Where the lead leaves a model servo, it gets bent and tugged, and grit tries to get in. This part has to protect that spot. Measure from the case's outer wall, on the lead's centre line, in mm.

- Lead: three round cores side by side, each 1.25 across. It is threaded through before its ends are soldered inside.
- Opening in the case: 5.4 wide and 3.0 high, in a wall 1.1 thick. The lower case half forms its floor and sides, and the upper half closes it from above when the case is screwed together.
- Inside, there is a space 8 wide behind the wall, and a circuit board lies 2.3 above the centre line.
- Outside, it may stand out up to 7.
- A pull on the lead must not draw the part out.
- 200,000 a year.

The closing case can do the clamping, so I make the part in soft TPE and leave its neck 3.3 mm high for a 3.0 mm opening. The 0.3 mm squeeze seals the opening and grips the lead.

Behind the wall, a flange 7.4 mm wide overlaps the opening by 1 mm on each side and resists a pull. In front, a collar of 7.0 x 3.8 mm covers the gap. Between them the neck is 1.2 mm long, just over the wall's thickness.

Outside, the tail reaches 5.7 mm and thins from 6.3 x 3.1 to 5.0 x 2.5 mm. It gets softer toward the tip, so the lead bends in a curve and not at the wall's edge.

The passage is 3.75 x 1.25 mm, the lead's own size, with a funnel at the flange for threading. The mould parts on the middle plane, and a slide forms the passage.

CAD program (build123d, mm):

```python
"""Boot."""

import functools
from build123d import *

LOWER_SEAM = 4.4
LEAD_Z, WIRE_D = 2.9, 1.25
BOOT_L, COLLAR_L, COLLAR_EDGE_R = 5.7, 1.5, 0.25
BOOT_TIP, BOOT_ROOT, BOOT_COLLAR = (5.0, 2.5, 0.6), (6.3, 3.1, 0.6), (7.0, 3.8, 0.7)
BOOT_NOTCH, BOOT_SQUEEZE, NECK_L, FLANGE_L = (5.4, 2 * (LOWER_SEAM - LEAD_Z), 0.5), 0.3, 1.2, 1.0  # the closed case squeezes the neck onto the lead
BOOT_NECK, BOOT_FLANGE = (BOOT_NOTCH[0], BOOT_NOTCH[1] + BOOT_SQUEEZE, 0.5), (7.4, BOOT_NOTCH[1] + BOOT_SQUEEZE, 0.5)
LEAD_IN = 0.3


def lead_passage():
    """It grips the flat lead, and has a funnel at the flange for threading it."""
    end = NECK_L + FLANGE_L
    with BuildPart() as passage:
        with BuildSketch(Plane.YZ.offset(-BOOT_L)):
            SlotCenterToCenter(2 * WIRE_D, WIRE_D)
        extrude(amount=BOOT_L + end)
        with BuildSketch(Plane.YZ.offset(end)):
            SlotCenterToCenter(2 * WIRE_D, WIRE_D + 2 * LEAD_IN)
        extrude(amount=-FLANGE_L, taper=25)
    return passage.part


@functools.cache
def make_boot():
    with BuildPart() as boot:
        for x, section in ((-BOOT_L, BOOT_TIP), (-COLLAR_L, BOOT_ROOT)):
            with BuildSketch(Plane.YZ.offset(x)):
                RectangleRounded(*section)
        loft()
        for x, length, section in ((-COLLAR_L, COLLAR_L, BOOT_COLLAR), (0, NECK_L, BOOT_NECK), (NECK_L, FLANGE_L, BOOT_FLANGE)):
            with BuildSketch(Plane.YZ.offset(x)):
                RectangleRounded(*section)
            extrude(amount=length)
        fillet(boot.faces().filter_by(Plane.YZ).sort_by(Axis.X)[1].outer_wire().edges(), COLLAR_EDGE_R)
        add(lead_passage(), mode=Mode.SUBTRACT)
    return boot.part


result = make_boot()
```
